Both sides of a robot's wrist have a shallow tray with a belt drive in it, and each needs a cover. The datum is the wrist's bending axis on the tray's flat rim; x runs forward.

- Rim outline: an arc of R71 about the datum and one of R59 about x = -210, joined by tangents. The rim is 11 mm wide.
- Threads: M4 at (65.5, 0), (0, ±65.5), (-210, ±53.5) and (-263.5, 0).
- Under the cover: a turning pulley on the datum, whose end screw reaches 16 mm above the rim. A belt joins it to the motor's pulley, which is 51 mm across and stands 11 mm above the rim, at x = -145 on one side and -210 on the other. On the first side, cables also bow up to 15 mm, between x = -183 and -225 and within 27 mm of the centre line.
- Knocks from workpieces, metal dust, coolant splash.
- Removed to reach belts and plugs.
- 2,000 a year, for left and right together.

The rim and its threads are symmetrical about the long centre line, so one shape fits both sides if the cover is symmetrical too. One mould then makes all 2,000, and injection moulding in ABS pays. ABS also takes knocks without cracking easily.

The cover is a low dome on a flat edge 3 mm thick, 340 x 142 mm. It stands 22 mm high with 19 mm inside. With 1 mm of squeezed gasket under the edge, that leaves 4 mm over the pulley's screw and 5 mm over the cables. The wall is about 3 mm, so it cools evenly.

The dome starts 10 mm in from the edge. That leaves a flat for the six M4 button heads, whose centres lie 5.5 mm in. The dome's sides lean by 15° or more and the edge has 1° of draft, so the part leaves the mould freely. A flat 0.2 mm deep at the front end is where the gate is cut off.

A bare edge wouldn't keep coolant and metal dust from the plugs, because the screws along the sides are 210 mm apart. So the cover has a gasket of soft closed-cell neoprene foam, 2 mm thick, cut to the rim and glued to the cover. The M4 x 10 screws are tightened until it is about 1 mm thick, and then reach 6 mm into their threads. The foam pushes back with about 0.4 N per mm of edge. The dome stiffens the edge, which bows only about 0.3 mm under that between the screws, so the gasket stays squeezed all the way round.

The screw holes are 4.8 mm. The usual 4.5 mm would allow only 0.5 mm of error over the 329 mm between the end screws. ABS shrinks by 0.4 to 0.7%, so a mould cut for the mean can be out by 0.15%, or 0.5 mm, which would leave nothing for the threads' own error. Holes of 4.8 mm allow 0.8 mm, which leaves 0.3 mm for it.

The part in CadQuery (millimetres):

```python
"""Wrist cover."""

import math
import cadquery as cq


def polar(r, angle):
    return r * math.cos(math.radians(angle)), r * math.sin(math.radians(angle))


J5_X = 1070
WALL = 3
J6_MOTOR_X = 860
CHEEK = [((J6_MOTOR_X, 0), 59), ((J5_X, 0), 71)]
TRAY_WALL = 11
COVER_ROWS = [(10, 0), (12, 7), (17, 10), (24, 20), (28, 22)]  # wrist cover: inset from the rim, height


def cheek_spots(inset):
    (back, small), (front, large) = CHEEK
    return [(c[0] - J5_X + polar(r - inset, a)[0], polar(r - inset, a)[1])
            for c, r, angles in ((front, large, (-90, 0, 90)), (back, small, (90, 180, 270))) for a in angles]


def oval(inset=0, height=0):
    """Two circles, (centre, radius) each, and their common tangents."""
    (a, ra), (b, rb) = [(c[0] - J5_X, r - inset) for c, r in CHEEK]
    angle = math.degrees(math.acos((ra - rb) / (b - a)))
    (ax, ay), (bx, by) = polar(ra, angle), polar(rb, angle)
    return (
        cq.Workplane("XY", origin=(0, 0, height))
        .moveTo(a + ax, -ay)
        .lineTo(b + bx, -by)
        .threePointArc((b + rb, 0), (b + bx, by))
        .lineTo(a + ax, ay)
        .threePointArc((a - ra, 0), (a + ax, -ay))
        .close()
    )


def wrist_crown(wall=0):
    """The cover's dome, or with wall the room under it. The origin lies on the wrist's bending axis, level with the underside of the edge."""
    rows = [(inset + wall * shift, max(h - wall * drop, 0))
            for (inset, h), (shift, drop) in zip(COVER_ROWS, ((1.1, 0), (0.9, 0.65), (0.7, 0.75), (0.65, 0.8), (0.25, 1)))]
    return cq.Workplane(obj=cq.Solid.makeLoft([oval(inset, h).val() for inset, h in rows], True))


COVER_GATE = CHEEK[1][1] - 0.2  # a flat for the gate
COVER_HOLE = 4.8  # ISO 273 coarse for M4: room for the shrinkage of ABS

gate = cq.Workplane("XY").box(40, 200, 40, centered=(False, True, True)).translate((COVER_GATE, 0, 0))

cover = (
    oval().extrude(WALL, taper=1)  # the foam gasket is glued under this edge
    .cut(gate)
    .union(wrist_crown())
    .cut(wrist_crown(WALL))
    .copyWorkplane(cq.Workplane("XY", origin=(0, 0, WALL)))
    .pushPoints(cheek_spots(TRAY_WALL / 2))
    .hole(COVER_HOLE, WALL)
)

result = cover
```
